Please design the lid plate over the battery bay of a 5 t works cart. It drops into an opening of 560 x 600 mm with 5 mm corner radii and must lie flush with the deck. It rests on ledges 8 mm below the deck's top, which leave 530 x 570 clear. Two stiffening ribs, 490 x 60 x 8, get welded underneath; they run along the 560 side, 100 mm either side of the middle.

Loads stand on it too: one foot of 150 x 150 mm brings 12.3 kN, half as much again when the crane sets it down hard. For a battery change it's pulled up with two hooks of 8 mm rod. It lives indoors on a dusty shop floor, and we need 60 a year.

The ledges sit 8 mm down, so an 8 mm plate lies flush. I cut it by laser from S235, which welds readily to the ribs, and paint it.

At 554 x 594 it has 3 mm of play all round. That lets it drop in without jamming on paint or dirt, and it still laps the ledges by at least 9 mm when pushed to one side. The 5 mm corners follow the opening.

Between a rib and the ledge a foot bends the plate alone: 181 mm is open and the ledge only supports the edge. There 12.3 kN gives about 0.32 kN m. Spread over a 300 mm strip, that is 100 MPa, and 150 MPa under impact, inside the steel's 235.

A foot over the middle of a rib is worse. If that rib takes it all across the 530 mm between the ledges, 12.3 kN gives 1.4 kN m. The rib and a 200 mm strip of plate have a section modulus of 10.3 cm³ at the rib's lower edge, so that is 136 MPa, and 203 MPa under impact. That is still inside 235, but with only about 15% in hand.

Two 10 mm holes take the hooks. They lie 30 mm either side of the centre, so the lid hangs nearly level, and well clear of the ribs.

The part in FreeCAD (millimetres):

```python
"""Hatch."""

import FreeCAD as App
import Part
from FreeCAD import Vector

SIDES = (-1, 1)
PLATE_T = 8
HATCH_W = 560
HATCH_L = 600
HATCH_GAP = 3
HATCH_KEY_D, HATCH_KEY_X = 10, 30

size = (HATCH_W - 2 * HATCH_GAP, HATCH_L - 2 * HATCH_GAP)
t = PLATE_T
d = HATCH_KEY_D
r = 5

plate = Part.makeBox(size[0], size[1], t, Vector(-size[0] / 2, -size[1] / 2, 0))
upright = [e for e in plate.Edges if e.BoundBox.ZLength > t / 2]
plate = plate.makeFillet(r, upright)

holes = [Part.makeCylinder(d / 2, t + 2, Vector(a * HATCH_KEY_X, 0, -1)) for a in SIDES]
plate = plate.cut(holes)

result = plate
Part.show(result)
```
